On a blood-drawing robot a horizontal beam reaches forward from the top of a mast and carries the moving head. The beam's foot has only two screws, 10 mm apart, and needs a brace against nodding.

- Mast: a side face 20 mm wide, with M4 threads 11 mm deep at 80 and 100 mm above the deck.
- Beam: a vertical face in the same plane as the mast's, from 158 to 205.6 mm, with M3 threads at 171 and 191 mm through a 4 mm wall.
- All four threads lie on one upright line, 2 mm behind the mast's middle.
- With the head fully forward, the beam tips with about 2.3 N m in the plane of these faces.
- A guide rail on the beam ends 28.5 mm in front of the mast's front face.
- 20 a year.

Both faces lie in one plane, so a flat bar across the joint does the work, loaded edgewise where it is stiffest. It is laser-cut from 6.35 mm aluminium plate and drilled in a jig.

The strut is 20 mm wide, like the mast, and runs from 72 to 206 mm, which is 8 mm past the lowest screw and 15 mm past the highest. At a 4.5 mm hole, which lies 2 mm off the middle, the section is about 380 mm³, so 2.3 N m gives 2,300 / 380 = 6.1 MPa. Strength is no concern here; the thickness is for stiffness.

Each end has two holes 20 mm apart, 4.5 mm for M4 and 3.4 mm for M3. A pair resists the tipping as a couple of 2,300 / 20 = 115 N, which the clamped faces carry by friction. The corners have a 4 mm radius.

The model, in CadQuery:

```python
"""Strut, drawn lying down: x runs to the rear from the mast's middle, y up from the deck, and z through the plate to the face that lies on mast and beam."""

import cadquery as cq

CLEAR = {2: 2.4, 2.5: 2.9, 3: 3.4, 4: 4.5}  # ISO 273
MAST_T = 20
STRUT_T, STRUT_Y, STRUT_Z, STRUT_MAST_Z, STRUT_BEAM_Z = 6.35, 2, (72, 206), (80, 100), (171, 191)
STRUT_HOLES = {4: STRUT_MAST_Z, 3: STRUT_BEAM_Z}

strut = (
    cq.Workplane("XY", origin=(0, sum(STRUT_Z) / 2, 0))
    .rect(MAST_T, STRUT_Z[1] - STRUT_Z[0])
    .extrude(STRUT_T)
    .edges("|Z")
    .fillet(4)
)
for size, heights in STRUT_HOLES.items():
    strut = (
        strut.copyWorkplane(cq.Workplane("XY", origin=(0, 0, STRUT_T)))
        .pushPoints([(STRUT_Y, z) for z in heights])
        .hole(CLEAR[size], STRUT_T)
    )

result = strut
```
